This is the chassis of a small walking toy that a child assembles by hand; 100,000 a year. Datum: the cross shaft's centre, x ahead, y across, z up, in mm.

- AA cell, 14.5 x 50.5 at most, lengthwise on top. It must stay in when the toy is turned over. A coiled contact at each end has a 3.5 neck, grips a wall of about 1.3, and needs about 5 of length in all.
- Gearbox below, top at z = 10.6. Its ears have 2.7 holes at x = 10, y = ±11. A clip holds it, with legs 10 wide at x = 21.6, y = ±(9.9 to 11.4), hooking outward.
- Two leg modules, each with 3 mm sockets at x = ±7.2, z = 12.3, mouths at y = ±20.2, 6.1 deep. Each is pushed on with about 32 N.
- Carrying hoop: 2.8 legs at x = 0, y = ±11.
- Slide switch at x = −41.2: holes 15 apart, 3 mm lever with 3 mm travel across. A cover holds it from below, pressed on the pegs that pass its holes; flange and cover take 5 of their length.
- A 1 mm lead from the motor comes up through the deck at x = 32, y = 9.3.
- Beyond x = ±10, legs sweep to y = ±17.

Everything hangs on one level, so the body is a 2 mm deck with its underside at z = 10.6, moulded in ABS.

The trough on top is 55.8 x 15 mm, which leaves 5.3 mm for the contacts beside the longest cell. Two lips stand 13.4 mm apart, 0.55 mm a side inside a 14.5 mm cell, and hold it down. Windows through the deck let the mould form their undersides. Each end wall has a slot with a 3.3 mm throat, so a 3.5 mm contact neck clicks in.

Four 3 mm pegs carry the modules. A 1.4 mm gusset runs above each peg to y = 20.2, where its square end meets the socket's rim. It stiffens the peg and stops the module, and the peg's end keeps 0.5 mm from the socket's floor.

Pins of 2.4 mm locate the gearbox's ears and 2 mm pegs, 5 mm long, the switch and its cover. Slots in the deck take the clip, the hoop, the lever and the lead. The deck is about 31 mm wide, inside the legs' sweep.

The part in CadQuery (millimetres):

```python
"""Body. Boat-shaped deck with the cell's trough, four pegs for the side modules, and the seats of gearbox, hoop and switch."""

import math
import cadquery as cq

DRAFT = 0.75
PLAY = 0.2  # running fits, on the diameter
SEAT_PLAY = 0.1  # a side, where a piece is only located
LEAD_IN = 0.3
MODULE_Y = 29.2
PIN_D = 3
PEG = 7.2 + 12.3j
SOCKET_TOP = 9
DECK_UNDER, DECK_TOP = 10.6, 12.6
STERN_X, STERN_W, STERN_R = -46.5, 26.2, 4
BOW_EDGE = [(0, 13.6), (10, 15.1), (19, 15.6), (28, 14.7), (37, 11.9), (45.5, 6.7), (51, 0)]
BAY_X, BAY_L, BAY_W, BAY_WALL, BAY_END_WALL = -2.7, 55.8, 15, 1.2, 1.5  # takes an IEC R6 (AA) cell, 14.5 x 50.5 at most
BAY_END_TOP, BAY_SIDE_TOP, BAY_RETURN = 25.5, 20.5, 2
LIP_X, LIP_L, LIP_Y, LIP_TOP, LIP_WINDOW_Y = -5.3, 8.8, 6.7, 23.8, 4.6
LIP_FOOT, LIP_NOSE, LIP_LAND = 21.4, 22.8, 0.3
SLOT_MOUTH_W = 6.4
SLOT_THROAT, SLOT_NUB_H = 3.3, 1.3  # two nubs above each contact's 3.5 neck
PEG_END_Y, GUSSET_T = 25.8, 1.4
GUSSET_END_H = 2.8  # above the peg's axis: a square end for the rim of the module's socket
HOOP_Y, HOOP_NOTCH_W = 11, 3
CLIP_X, CLIP_W, CLIP_SLOT_IN, CLIP_SLOT_OUT = 21.6, 10, 8.8, 11.4
EAR_X, EAR_Y, EAR_PIN_D, EAR_PIN_L = 10, 11, 2.4, 2.8
WIRE_NOTCH_X, WIRE_NOTCH_Y, WIRE_NOTCH_D, WIRE_SLIT_W = 32, 9.3, 2.8, 1.4
SWITCH_X, PANEL, PANEL_DEPTH, LEVER_SLOT = -41.2, (8.2, 21.5, 2.5), 0.5, (4, 7.3)
SWITCH_PEG_D, SWITCH_PEG_L = 2, 5
SWITCH_HOLE_PITCH = 15
CELL_D = 14.3
CELL_Z = DECK_TOP + CELL_D / 2
CONTACT_WIRE = 0.5
CONTACT_NECK_R = 1.5


def both_ends(point):
    return [(point.real, point.imag), (-point.real, point.imag)]


def taper(height):
    """What a drafted wall loses over this height."""
    return height * math.tan(math.radians(DRAFT))


def peg(diameter, start, end):
    """A straight peg along Z, with a lead-in at its end."""
    r, way = diameter / 2, math.copysign(1, end - start)
    return turned([(0, start), (r, start), (r, end - way * LEAD_IN), (r - LEAD_IN, end), (0, end)])


def turned(profile):
    """A profile of (radius, z) revolved about Z."""
    return cq.Workplane("XZ").polyline(profile).close().revolve(360, (0, 0), (0, 1))


def lip_window(side):
    """The room under a lip that holds the cell down; the mould reaches it through the deck."""
    wall = BAY_W / 2
    section = [(side * y, z) for y, z in ((LIP_WINDOW_Y, DECK_UNDER), (wall + 0.3, DECK_UNDER), (wall + 0.15, LIP_FOOT), (LIP_Y, LIP_NOSE), (LIP_WINDOW_Y + 0.7, LIP_NOSE))]
    room = cq.Workplane("YZ", origin=(LIP_X, 0, 0)).polyline(section).close().extrude(LIP_L, both=True)
    drafted = (
        cq.Workplane("XY", origin=(LIP_X, 0, DECK_UNDER))
        .rect(LIP_L + 2 * taper(LIP_TOP - DECK_UNDER), 2 * BAY_W)
        .extrude(LIP_TOP - DECK_UNDER, taper=DRAFT)
    )
    return room.intersect(drafted)


wall, slot_r = BAY_W / 2, CONTACT_NECK_R + CONTACT_WIRE / 2 + SEAT_PLAY
body = (
    cq.Workplane("XY", origin=(0, 0, DECK_UNDER))
    .moveTo(STERN_X, 0)
    .lineTo(STERN_X, STERN_W / 2)
    .lineTo(0, STERN_W / 2)
    .lineTo(*BOW_EDGE[0])
    .spline(BOW_EDGE[1:], tangents=[cq.Vector(1, 0.18, 0).normalized(), cq.Vector(0, -0.9, 0)], scale=False, includeCurrent=True)
    .close()
    .extrude(DECK_TOP - DECK_UNDER)
    .mirror("XZ", union=True)
    .edges("|Z and <X")
    .fillet(STERN_R)
)

# Trough
bay_h = BAY_END_TOP - DECK_TOP
outline = cq.Sketch().rect(BAY_L + 2 * BAY_END_WALL, BAY_W + 2 * BAY_WALL).vertices().fillet(1.2)
body = body.union(cq.Workplane("XY", origin=(BAY_X, 0, DECK_TOP)).placeSketch(outline).extrude(bay_h, taper=DRAFT))
body = body.cut(
    cq.Workplane("XY", origin=(BAY_X, 0, DECK_TOP))
    .rect(BAY_L, BAY_W)
    .workplane(offset=bay_h)
    .rect(BAY_L + 2 * taper(bay_h), BAY_W + 2 * taper(bay_h))
    .loft()
)
rear, front = BAY_X - BAY_L / 2 + BAY_RETURN, BAY_X + BAY_L / 2 - BAY_RETURN
body = body.cut(
    cq.Workplane("XZ")
    .polyline([
        (rear - 1, BAY_END_TOP), (rear + 1, BAY_SIDE_TOP), (LIP_X - LIP_L / 2 - 1.5, BAY_SIDE_TOP), (LIP_X - LIP_L / 2 - 0.5, LIP_TOP),
        (LIP_X + LIP_L / 2 + 0.5, LIP_TOP), (LIP_X + LIP_L / 2 + 1.5, BAY_SIDE_TOP), (front - 1, BAY_SIDE_TOP), (front + 1, BAY_END_TOP),
    ])
    .close()
    .extrude(BAY_W, both=True)
)
for side in (1, -1):
    lip = [(side * y, z) for y, z in ((wall + 0.3, LIP_FOOT), (wall + 0.15, LIP_FOOT), (LIP_Y, LIP_NOSE), (LIP_Y, LIP_NOSE + LIP_LAND), (wall + 0.3, LIP_TOP))]
    body = body.union(cq.Workplane("YZ", origin=(LIP_X, 0, 0)).polyline(lip).close().extrude(LIP_L / 2 - 0.1, both=True))
    body = body.cut(lip_window(side))
mouth = [(SLOT_THROAT / 2, CELL_Z), (SLOT_THROAT / 2, CELL_Z + SLOT_NUB_H), (SLOT_MOUTH_W / 2, BAY_END_TOP)]
slot_plane = cq.Workplane("YZ", origin=(BAY_X, 0, 0))
body = body.cut(slot_plane.moveTo(0, CELL_Z).circle(slot_r).extrude(BAY_L, both=True))
slot_plane = cq.Workplane("YZ", origin=(BAY_X, 0, 0))
body = body.cut(slot_plane.polyline(mouth + [(-y, z) for y, z in mouth[::-1]]).close().extrude(BAY_L, both=True))

# Pegs, each under a gusset whose end stops the module
root_y, stop = wall + BAY_WALL / 2, MODULE_Y - SOCKET_TOP
for x, z in both_ends(PEG):
    for side in (1, -1):
        body = body.union(peg(PIN_D, root_y, PEG_END_Y).rotate((0, 0, 0), (1, 0, 0), -90 * side).translate((x, 0, z)))
        gusset, below = cq.Workplane("XY"), 0
        for level, reach in ((z + 1, stop), (z + GUSSET_END_H, stop), (BAY_SIDE_TOP - 0.5, wall + BAY_WALL + 0.3)):
            gusset = (
                gusset.workplane(offset=level - below)
                .moveTo(x, side * (reach + root_y) / 2)
                .rect(GUSSET_T - 2 * taper(level - z), reach - root_y)
            )
            below = level
        body = body.union(gusset.loft(ruled=True))

# Openings in the deck
clip_y = (CLIP_SLOT_IN + CLIP_SLOT_OUT) / 2
body = body.cut(
    cq.Workplane("XY", origin=(0, 0, DECK_UNDER))
    .pushPoints([(0, HOOP_Y + 4), (0, -HOOP_Y - 4)])
    .slot2D(8 + HOOP_NOTCH_W, HOOP_NOTCH_W, 90)
    .pushPoints([(CLIP_X, clip_y), (CLIP_X, -clip_y)])
    .rect(CLIP_W + PLAY, CLIP_SLOT_OUT - CLIP_SLOT_IN)
    .pushPoints([(WIRE_NOTCH_X, WIRE_NOTCH_Y)])
    .circle(WIRE_NOTCH_D / 2)
    .pushPoints([(SWITCH_X, 0)])
    .rect(*LEVER_SLOT)
    .extrude(DECK_TOP - DECK_UNDER)
)
body = body.cut(
    cq.Workplane("XY", origin=(WIRE_NOTCH_X, WIRE_NOTCH_Y + 4, DECK_UNDER))
    .rect(WIRE_SLIT_W, 8)
    .extrude(DECK_TOP - DECK_UNDER)
)
panel_l, panel_w, panel_r = PANEL
body = body.cut(
    cq.Workplane("XY", origin=(SWITCH_X, 0, DECK_TOP - PANEL_DEPTH))
    .rect(panel_l, panel_w)
    .extrude(PANEL_DEPTH)
    .edges("|Z")
    .fillet(panel_r)
)

# Pins for the gearbox's ears and for the switch
for side in (1, -1):
    body = body.union(peg(EAR_PIN_D, DECK_UNDER, DECK_UNDER - EAR_PIN_L).translate((EAR_X, side * EAR_Y, 0)))
    body = body.union(peg(SWITCH_PEG_D, DECK_UNDER, DECK_UNDER - SWITCH_PEG_L).translate((SWITCH_X, side * SWITCH_HOLE_PITCH / 2, 0)))

result = body
```
